A toy spider's leg needs a hip that swings it fore and aft and lets it lift. Datum: the upright swing axis at floor level; r outward, z up, mm.
- Bearings: a socket 4.8 wide, z = 7.3 to 13, and an eye 4.2 wide, z = 27.3 to 30.8, its lowest 0.5 coned.
- Drive: one of two sliding bars, at z = 22.9 to 24.9 or 25.1 to 27.1, with a slot 4.25 wide at r = -12.5. One design must suit both. Swing ±5.7° at 2.2 Hz.
- Body wall: gap from z = 13.1 to 21, which widens evenly from 8.2 at r = 3.4 to 11.9 at r = 15.3.
- Leg: cheeks 6.25 apart at z = 23, on a level 4.5 pin at r = 24.5, z = 16.2. It rests on a 46.5° slope through (22.7, 23.0) and (29.0, 29.6), and stops on a flat at z = 23.0 after lifting 20°.
- Pull: 90 N outward at z = 48.
- 800,000 a year, greased.

Acetal suits a part that turns, slides and carries a hinge in plain holes. I mould it in two side halves that meet in the leg's plane; one slide from below hollows the stub and lower trunnion.

- Trunnions are 4.6 mm below and 4 mm above. The lower one is 5.5 mm long, so the leg stands up before the upper eye is fitted. A collar carries its weight.
- The 4 mm tail pin passes both bar levels, so one piece serves every leg.
- The stub is 7 mm wide through the wall, then 6 mm between the leg's cheeks. A nose 5.4 mm wide forms the resting slope.

The pull decides the upper trunnion. Its load is 90 × (48 - 10.3) / 19 = 179 N, acting 2.3 mm above the hub: 412 N mm / 6.28 mm³ = 65 MPa. That is near acetal's yield, so this needs a pull test.

The model, in CadQuery:

```python
"""Hip rocker. Turns on upright trunnions. The bar moves its tail pin, and the leg hangs on its stub."""

import math
import cadquery as cq

THIN = 1.5
DRAFT = 0.75
PLAY = 0.25  # between mouldings that run on each other
LEAD_IN = 0.4  # chamfer at the ends of lower trunnion and tail pin; the upper trunnion has twice this
SEAM = 21
PIVOT_R, PIVOT_Z = 24.5, 16.2
CAP_PEG = 4.5
THIGH_TOP = [(21, 23.5), (39.5, 43)]
FORK_W = 6
FORK_WALL = 2.3
ROCKER_T, TRUNNION_D, SOCKET_TOP = 3.8, 4, 13
REST_W, REST_TIP, REST_BACK, REST_CORE, REST_CORE_D = 5.4, 29, [(31.5, 22), (31.5, 27)], (27.6, 23.2), 2.4  # the nose on which the thigh rests
ROCKER_HUB = (-4.5, 5.5)  # from and to, along the leg
HEEL_D = 4.6
HEEL_L = 5.5
HEEL_CORE = 2
STUB_W, STUB_TOP, STUB_BLOCK = 7, 23, (16, 21.5)
STUB_HOLLOW, STUB_HOLLOW_W = [(3.8, 18.5), (5, 18.5), (6.5, 17), (15.5, 17), (17.5, 20.8), (20, 20.8)], 1.5
LEVER, TAIL_PIN, TAIL_FOOT = 12.5, 4, 17.5
CRANK_Z = 25
BAR_T = 2
BAR_UNDER, BAR_OVER = CRANK_Z - BAR_T - 0.1, CRANK_Z + BAR_T + 0.1
RETAINER_Z = BAR_OVER + 0.2
RETAINER_TOP = RETAINER_Z + THIN
EYE_BOSS_TOP = RETAINER_TOP + 2


def pin(d, root, tip, x=0):
    """An upright round, d across."""
    return cq.Workplane("XY", origin=(x, 0, root)).circle(d / 2).extrude(tip - root)


def sideways(points, half):
    """A side view (distance, z), drawn out to both sides."""
    return cq.Workplane("XZ").polyline(points).close().extrude(half, both=True)


def hollow(ceiling, width, top):
    """A drafted pocket from below, under a ceiling (distance, z); it has its width at the height top."""
    lean = math.tan(math.radians(DRAFT))
    (first, high), (last, low) = ceiling[0], ceiling[-1]
    wide, narrow = width / 2 + (top + 20) * lean, width / 2 - 30 * lean
    return (
        cq.Workplane("YZ")
        .polyline([(-wide, -20), (wide, -20), (narrow, top + 30), (-narrow, top + 30)])
        .close()
        .extrude(130)
        .intersect(sideways([(first - (high + 20) * lean, -20), *ceiling, (last + (low + 20) * lean, -20)], 10))
    )


def fork_ceiling(r):
    (r0, z0), (r1, z1) = THIGH_TOP
    return z0 + (z1 - z0) * (r - r0) / (r1 - r0) - FORK_WALL


FORK_SLOPE = fork_ceiling(1) - fork_ceiling(0)

under, over, tail, pin_top = SOCKET_TOP + 0.05, RETAINER_Z - 0.3, BAR_UNDER - 0.35, BAR_OVER - 0.1
(inner, outer), nose_start = STUB_BLOCK, (STUB_TOP - fork_ceiling(0)) / FORK_SLOPE
(back, front), low, high = ROCKER_HUB, under + 0.4, SEAM - 0.35

# hub and tail
hub = sideways(
    [(-3.2, low), (front + 0.8, low), (front + 0.8, high), (front, high + 0.8), (front - 1.5, over), (back, over), (back, tail),
     (-LEVER, tail), (-LEVER, TAIL_FOOT + 0.5), (-6.2, 16)],
    ROCKER_T / 2,
)

# nose
nose = (
    cq.Workplane("XZ")
    .polyline([(outer, PIVOT_Z - 4.6), (PIVOT_R, PIVOT_Z - 4.6), (PIVOT_R + 4.8, PIVOT_Z), *REST_BACK, (REST_TIP, fork_ceiling(REST_TIP) - 0.03),
               (nose_start, STUB_TOP - 0.03), (outer, STUB_TOP - 0.03)])
    .close()
    .moveTo(*REST_CORE)
    .circle(REST_CORE_D / 2)
    .extrude(REST_W / 2, both=True)
)

# the block in the thigh's fork
block = sideways(
    [(inner, PIVOT_Z - 5), (outer, PIVOT_Z - 5), (outer, STUB_TOP), (inner + 0.8, STUB_TOP), (inner, STUB_TOP - 0.8)],
    FORK_W / 2,
)
pivot_boss = cq.Workplane("XZ").moveTo(PIVOT_R, PIVOT_Z).circle(4).extrude(FORK_W / 2, both=True)

# the stub that shows between body and thigh
stub = (
    cq.Workplane("XY", origin=(0, 0, low))
    .polyline([(-2, -ROCKER_T / 2), (1, -STUB_W / 2), (inner + 1.2, -STUB_W / 2), (inner + 1.2, STUB_W / 2), (1, STUB_W / 2), (-2, ROCKER_T / 2)])
    .close()
    .extrude(high - low)
)

upper_trunnion = pin(TRUNNION_D, over - 1, EYE_BOSS_TOP + 0.9).faces(">Z").edges().chamfer(2 * LEAD_IN)
tail_pin = pin(TAIL_PIN, TAIL_FOOT, pin_top, -LEVER).faces(">Z").edges().chamfer(LEAD_IN)

# lower trunnion and thrust collar
lower_trunnion = pin(HEEL_D, under - HEEL_L, under).faces("<Z").edges().chamfer(LEAD_IN)
collar = pin(STUB_W - 0.3, under, under + 2)

heel_core_l = STUB_HOLLOW[0][1] + 10
heel_core = cq.Solid.makeCone(
    HEEL_CORE / 2 + heel_core_l * math.tan(math.radians(0.5)), HEEL_CORE / 2, heel_core_l, cq.Vector(0, 0, -10)
)
peg_hole = cq.Workplane("XZ").moveTo(PIVOT_R, PIVOT_Z).circle((CAP_PEG + PLAY) / 2).extrude(FORK_W, both=True)

result = (
    hub.union(nose)
    .union(block)
    .union(pivot_boss)
    .union(stub)
    .union(upper_trunnion)
    .union(tail_pin)
    .union(collar)
    .union(lower_trunnion)
    .cut(hollow(STUB_HOLLOW, STUB_HOLLOW_W, 19))
    .cut(cq.Workplane(obj=heel_core))
    .cut(peg_hole)
)
```
